- Pumps a hydraulic press, and is pulled out to open and shut the press's release valve.
- Pumping end: slides into a socket of 22 mm bore and 60 mm depth. A 4 mm pin crosses the socket 6 mm from its far end.
- Pumping takes up to 167 N·m about an axis 10 mm from the inner end. The hand should need no more than 450 N, at the middle of a 100 mm grip on the outer end.
- Valve: an 11.9 mm stem stands 12 mm out of a flat face. A 4 mm pin, 26 mm long, crosses it 7.5 mm from the face. The handle turns the stem by this pin and must not rub on the face.
- Thrown about, stood on, and left in the damp.
- Needed: 3,000 a year.

Since one end must fit inside a socket and also go over a stem, the handle is a tube: 21 mm outside for the 22 mm socket and 14 mm inside for the 11.9 mm stem. It is S355, sawn, milled at one end and powder coated.

At 500 mm long, the middle of the grip is 440 mm from the axis, and 167 N·m takes 380 N. Bending is greatest at the socket's mouth, 390 mm from the hand: 380 × 390 / 730 = 203 MPa, well below yield.

Two opposite slots, 5 mm wide and 8 mm deep, are milled in one pass. In the socket they drop over the cross pin, which stops the handle and keeps it from turning. On the valve they straddle the stem's pin, and the tube's end stays 1.5 mm off the face.

The model, in OpenSCAD:

```openscad
// Handle.

$fn = 96;

HANDLE = [21, 3.5, 500];  // diameter, wall, length
SLOT_W = 5;
SLOT_L = 8;

module tube(size) {
    d = size[0];
    wall = size[1];
    length = size[2];
    linear_extrude(length)
        difference() {
            circle(d = d);
            circle(r = d / 2 - wall);
        }
}

// slots for the cross pins of socket and release screw
module slots() {
    rotate([90, 0, 90])
        linear_extrude(2 * HANDLE[0], center = true)
            hull()
                for (s = [-1, 1])
                    translate([0, s * (SLOT_L - SLOT_W / 2)])
                        circle(d = SLOT_W);
}

difference() {
    tube(HANDLE);
    slots();
}
```
